To undo a saw's blade bolt with one wrench, the user pushes a button that stops the gear wheel from turning; released, it must spring clear by itself. The wheel's back has notches 6.2 mm wide and 3.75 mm deep, 17.5 mm from its axis. Counting outward from that back, the gear case has an 8 mm bore from 1 to 10 mm, then a 6.1 mm bore to 13 mm, where a spring of 8 mm outside and 6.4 mm inside diameter stands, 14 mm long when fitted. An M5 domed nut serves as the button. The wrench may put 15 N·m on the wheel; grease inside, dust outside, 30,000 a year.

At 17.5 mm, 15 N·m becomes 860 N on the tip. A 5.9 mm pin fits the notch and enters it by 3.5 mm. The force acts about 1.8 mm from the pin's shoulder, so the pin bends there with 1.5 N·m, or 75 MPa, which cold-headed C10C carries.

A 7.9 mm collar does two jobs. At rest it sits against the end of the 8 mm bore and keeps the spring from pulling the pin out, with the tip 1 mm clear of the wheel. Pushed 4.5 mm, it meets the wheel's back and stops the tip short of the notch's floor, while still guided in the bore.

The stem runs on through the spring to an M5 tail for the button. The tip has a 0.6 mm lead-in to find the notch. Extruding the tail, upsetting the collar and rolling the thread waste almost no steel; zinc plating keeps rust off the outer end.

The model, in CadQuery:

```python
"""Spindle lock. Along z from its tip; its tail is M5."""

import cadquery as cq

SPRING_L = 14
LOCK_BOSS = 12
LOCK_TIP = 3.5
LOCK_COLLAR = 9
LOCK_STEM = LOCK_BOSS + SPRING_L
LOCK_PROFILE = [(0, 0), (2.4, 0), (2.95, 0.6), (2.95, LOCK_TIP), (3.95, LOCK_TIP), (3.95, LOCK_COLLAR), (2.95, LOCK_COLLAR), (2.95, LOCK_STEM - 1),
                (2.5, LOCK_STEM - 1), (2.5, LOCK_STEM + 5.5), (0, LOCK_STEM + 5.5)]

pin = cq.Workplane("XZ").polyline(LOCK_PROFILE).close().revolve(360, (0, 0, 0), (0, 1, 0))

result = pin
```
